- The part joins a drone's motor mount to the tube that forms its lower leg.
- Datum: centre of the motor's seat, x outward, z up, mm.
- Above: a flat nylon pad with its underside at z -5.5. Four M3 screws come up from below at (±9.5, 0) and (0, ±8), in sleeves 5 in diameter and 10.5 long, with heads 7 across. They must pinch pad and part together.
- Round the flange: a skirt under the pad, down to z -11. It leaves a recess of two crossed slots with round ends, 10.6 wide, one 24.6 long across y and one reaching in to x -14.3. From x 0 outward the recess is 24.6 wide, narrowing to 24 at x 8, where the skirt ends.
- The motor's shaft end needs a 7 mm hole on the axis.
- Below: an aluminium tube, 18 outside and 16.8 inside, leaning 18° outward going down. Its axis passes (49, 0, -97), and its square upper end lies 52 up the axis from there.
- Hard landing: 60 N upward at x 49.
- Forty a year, in damp and dust.

A flange has to turn into a slanting spigot, which suits powder printing in PA12. I print it on its side so that the knee bends along the layers.

The flange is 5.5 mm thick. With the 5.5 mm pad that makes 11 mm, half a millimetre more than the sleeves, so the screws always pinch the nylon before the sleeves stop them. Its outline stays 0.3 mm inside the skirt.

At the outer screw the landing gives 60 N x 39.5 mm = 2.4 N m. The flange alone, 18 mm wide beside the hole, would see 26 MPa. A gusset 14 mm wide below it lowers that; a round pocket through it leaves room for the screw and sleeve head.

The barrel matches the tube at 18 mm. A spigot 16.4 mm in diameter and 16 mm long enters the tube, with 0.2 mm all round for glue. A 14 mm bore, open at the spigot, saves weight and lets the powder out.

The part in CadQuery (millimetres):

```python
"""Leg. Origin at the centre of the motor's seat, x outward, z up. The motor's four screws hold its flange under the pad."""

import math
import cadquery as cq

PAD_Z = 100
PAD_D = 30
PAD_T = 5.5
SHAFT_CLEAR = 7
TONGUE_W = 10
TONGUE_X = -14
LEG_D, LEG_LEAN, FOOT_X, FLANGE_T, FLANGE_W = 18, 18, 49, 5.5, 24
SHIN_L = 52
SOLE_T = 3
SPIGOT_D = 16.4
SPIGOT_L = 16
LEG_BORE = 14
LEG_BORE_L = 46
HIP_X = FOOT_X - (PAD_Z - SOLE_T - PAD_T - FLANGE_T / 2) * math.tan(math.radians(LEG_LEAN))
GUSSET, GUSSET_W = [(4, -PAD_T - FLANGE_T), (HIP_X, -PAD_T - FLANGE_T), (19, -27)], 14
LIMITER_D = 5
LIMITER_HEAD_D = 7
MOTOR_HOLES = [(9.5, 0), (-9.5, 0), (0, 8), (0, -8)]
ANKLE = cq.Location((FOOT_X, 0, SOLE_T - PAD_Z))
LEAN = cq.Location((0, 0, 0), (0, 1, 0), -LEG_LEAN)


def flange():
    """The leg's flange, on the pad's underside."""
    seat = cq.Workplane("XY", origin=(0, 0, -PAD_T))
    r = TONGUE_W / 2
    y = FLANGE_W / 2
    body = (
        seat.moveTo(HIP_X + 2, LEG_D / 2 + 0.8)
        .lineTo(6, y)
        .lineTo(0, y)
        .tangentArcPoint((-r, y - r), relative=False)
        .lineTo(-r, r - y)
        .tangentArcPoint((0, -y), relative=False)
        .lineTo(6, -y)
        .lineTo(HIP_X + 2, -LEG_D / 2 - 0.8)
        .close()
        .extrude(-FLANGE_T)
    )
    tongue = seat.slot2D(-2 * TONGUE_X, TONGUE_W).extrude(-FLANGE_T)
    hip = seat.center(HIP_X, 0).circle(LEG_D / 2 + 1.5).extrude(-FLANGE_T)
    return body.union(tongue).union(hip)


knee = cq.Plane(ANKLE * LEAN * cq.Location((0, 0, SHIN_L)))
leg = (
    cq.Workplane(knee)
    .workplane(offset=-SPIGOT_L)
    .circle(SPIGOT_D / 2)
    .extrude(SPIGOT_L)
    .faces("<Z")
    .edges()
    .chamfer(0.8)
)
leg = leg.union(cq.Workplane(knee).circle(LEG_D / 2).extrude(PAD_Z - SHIN_L))
leg = leg.cut(cq.Workplane("XY", origin=(0, 0, -PAD_T - 1)).rect(100, 100).extrude(20))
leg = leg.union(flange())

# the shoulder slopes away
shoulder = (
    cq.Workplane("XZ", origin=(PAD_D / 2 + 5, 0, -PAD_T))
    .polyline([(-20, 10), (40, -20), (40, 10)])
    .close()
    .extrude(50, both=True)
)
leg = leg.cut(shoulder)
leg = leg.union(cq.Workplane("XZ").polyline(GUSSET).close().extrude(GUSSET_W / 2, both=True))

# room for the outer screw and its sleeve
leg = leg.cut(
    cq.Workplane("XY", origin=(*MOTOR_HOLES[0], -PAD_T - FLANGE_T))
    .circle(LIMITER_HEAD_D / 2 + 0.4)
    .extrude(-30)
)
leg = leg.cut(
    cq.Workplane(knee).workplane(offset=-SPIGOT_L).circle(LEG_BORE / 2).extrude(LEG_BORE_L)
)

seat = cq.Workplane("XY", origin=(0, 0, -PAD_T))
leg = leg.cut(seat.pushPoints(MOTOR_HOLES).circle(LIMITER_D / 2).extrude(-FLANGE_T))
leg = leg.cut(seat.circle(SHAFT_CLEAR / 2).extrude(-FLANGE_T))

result = leg
```
